- Backs a box while an air-driven pin clamps it from across the conveyor, so that the queue waits.
- Datum: the centre of the T-slot in the beam's side, 8.2 mm wide at its mouth. M5 slot nuts are 12 mm long.
- The pin pushes outwards with up to 47 N, 44.5 mm above the datum.
- A 4 mm guide rod runs past, 30.5 mm above the datum, from 1 to 5 mm outside the beam's face. It must not be touched.
- Passing boxes slide along the guide's inner side and must not catch on this part.
- Along the beam, the next part begins 21 mm away.
- It must not swing round under repeated clamping.
- 30 a year, indoors.

The box has to be backed at the pin's own height, but the guide is in the way. So the part is a hook: it starts on the beam, steps back behind the guide and comes forward again above it. Milling from 6061 plate gives this shape directly.

The pad spans 34.5 to 54.5 mm above the datum, with the pin's line in its middle. Its face lies 1.3 mm outside the beam, 0.3 mm behind the guide's inner side, so a passing box touches only the guide.

Behind the guide the neck is 7 mm thick and 24 mm wide. Clamping bends it with 47 x 24 = 1,130 N mm, or 1,130 / (24 x 7² / 6) = 6 MPa.

One M5 screw holds it. A tongue 8 mm wide and 2 mm high enters the slot's mouth and stops it from turning; a 13 mm gap in the tongue leaves room for the slot nut.

The part in build123d (millimetres):

```python
"""Clamp anvil. z = 0 lies on the beam, and a tongue in the slot keeps it from turning. It reaches round the guide, and backs the box above and below the stopper's pin."""

from build123d import *

Z = Vector(0, 0, 1)
CUT = Mode.SUBTRACT
PITCH = {3: 0.5, 4: 0.7, 5: 0.8, 6: 1, 8: 1.25, 10: 1.5, 12: 1, 18: 1}  # M12 and M18 are fine threads
CLEAR = {3: 3.4, 4: 4.5, 5: 5.5, 6: 6.6, 8: 9}
LEAD_IN = 0.4
LID = 45
BELT_TOP = 952
BELT_T = 1.5
ROLLER_D = 46
ROLLER_Z = BELT_TOP - BELT_T - ROLLER_D / 2
CONVEYOR = 45
GUIDE_Z = 958
GUIDE_LANE = LID + 2
HOLDER_W, HOLDER_T, HOLDER_STEP = 16, 13, 6
ANVIL_W, ANVIL_Z, ANVIL_SET_BACK = 24, (962, 982), 0.3
TONGUE_W, TONGUE_H, TONGUE_GAP = 8, 2, 13  # the anvil's tongue in the beam's T-slot 8, with a gap for the slot nut


def block(x0, x1, y0, y1, z0, z1, mode=Mode.ADD, r=0, axis=Axis.Z):
    """A box between these bounds, its edges along the axis rounded by r."""
    box = Solid.make_box(abs(x1 - x0), abs(y1 - y0), abs(z1 - z0), Plane((min(x0, x1), min(y0, y1), min(z0, z1))))
    add(box.fillet(r, box.edges().filter_by(axis)) if r else box, mode=mode)


def hole(d, points, way, depth, tap=False, blind=False, sink=0, ream=False, flat=False):
    """Holes from the points. A blind one ends in the drill's point, a tapped one two pitches under its thread; a flat one is a counterbore."""
    core = d - PITCH[d] if tap else d
    full = depth + 2 * PITCH[d] if tap and blind else depth
    cuts = []
    for point in points:
        cuts.append(Solid.make_cylinder(d / 2, depth, Plane(point, z_dir=way)))
        if full > depth:
            cuts.append(Solid.make_cylinder(core / 2, full, Plane(point, z_dir=way)))
        if blind:
            cuts.append(Solid.make_cone(core / 2, 0, 0.3 * core, Plane(Vector(point) + way * full, z_dir=way)))
        if sink:
            cuts.append(Solid.make_cone(sink / 2, d / 2, (sink - d) / 2, Plane(point, z_dir=way)))
    for cut in cuts:
        add(cut, mode=CUT)


def sides(half):
    return (-half, half)


GUIDE_UP = GUIDE_Z - ROLLER_Z
HOLDER_TOP = Vector(0, GUIDE_UP + 8, -(HOLDER_T + HOLDER_STEP) / 2)
HOLDER_POCKET = (sides(HOLDER_W / 2 + 5), (CONVEYOR / 2 - 2, HOLDER_TOP.Y + 5), -HOLDER_STEP)
ANVIL_Y, ANVIL_FACE = [z - ROLLER_Z for z in ANVIL_Z], (GUIDE_LANE - CONVEYOR) / 2 + ANVIL_SET_BACK
ANVIL_POCKETS = [  # x, y and floor: below, above and through the tongue; the step behind the guide; the face that backs the box
    (sides(ANVIL_W / 2 + 5), (-14, -TONGUE_W / 2), 0),
    (sides(ANVIL_W / 2 + 5), (TONGUE_W / 2, CONVEYOR / 2), 0),
    (sides(TONGUE_GAP / 2), sides(TONGUE_W), 0),
    (sides(ANVIL_W / 2 + 5), (HOLDER_POCKET[1][0], ANVIL_Y[0]), -HOLDER_STEP),
    (sides(ANVIL_W / 2 + 5), (GUIDE_UP, ANVIL_Y[1] + 5), -ANVIL_FACE),
]

with BuildPart() as anvil:
    block(*sides(ANVIL_W / 2), -9, ANVIL_Y[1], -HOLDER_T, 0, r=1.5)
    block(*sides(ANVIL_W / 2), *sides(TONGUE_W / 2), 0, TONGUE_H)
    chamfer(anvil.edges().group_by(Axis.Z)[-1], LEAD_IN)
    for across, up, floor in ANVIL_POCKETS:
        block(*across, *up, floor, TONGUE_H, CUT)
    hole(CLEAR[5], [(0, 0, 0)], -Z, HOLDER_T)

result = anvil.part
```
